Two oil compensators stand side by side on each flank of a seabed mining vehicle, and need a common seat above the side rail.

Measure from the point midway between their axes, which lie 290 mm fore and aft of it. Each has a base 440 mm square and 30 mm thick, with four M24 × 60 bolts on a 350 mm square. The bolts go in from above, and there is no access for nuts. Below, a 20 mm upright saddle plate stands across the rail under each compensator's axis, from 200 mm inboard to 230 mm outboard.

A filled compensator weighs about 490 kg and is 2.5 m tall. Allow 1 g sideways at mid-height during launch. Two seats a year, in sea water and spray.

With no room for nuts, the seat itself has to hold the threads. That sets the thickness: a 60 mm bolt through a 30 mm base leaves 30 mm of thread, so 40 mm plate takes it with some to spare.

At 1 g sideways a compensator tips with 4.8 kN × 1.25 m = 6 kN m. Over 350 mm that is 17 kN for a pair of bolts. The bolts sit 175 mm from the saddle line, so the plate bends with about 3 kN m on a section 480 × 40 mm, some 23 MPa.

I cut one S355 plate for both, 480 × 1,060 mm, which gives each base a 20 mm margin at its outer edges. One plate also keeps the two saddles upright. The eight holes are drilled and tapped M24, clear of the saddles. The corners have a 60 mm radius, because people and hoses pass close by. It is welded to the saddles and painted.

CAD program (CadQuery, mm):

```python
"""Compensator shelf."""

import cadquery as cq

EDGE_BREAK = 0.5  # ground onto the cut edges that stand free, before blasting
SHELF_T = 40
COMPENSATORS = (4650, 5230)
SQUARE_BOLTS = [(a, b) for a in (-175, 175) for b in (-175, 175)]

half = (COMPENSATORS[1] - COMPENSATORS[0]) / 2

result = (
    cq.Workplane("XY")
    .box(480, 2 * (half + 240), SHELF_T, centered=(True, True, False))
    .edges("|Z")
    .fillet(60)
    .faces("|Z")
    .edges()
    .chamfer(EDGE_BREAK)
    .faces(">Z")
    .workplane(origin=(0, 0, SHELF_T))
    .pushPoints([(x, y + shift) for shift in (-half, half) for x, y in SQUARE_BOLTS])
    .hole(24)
)
```
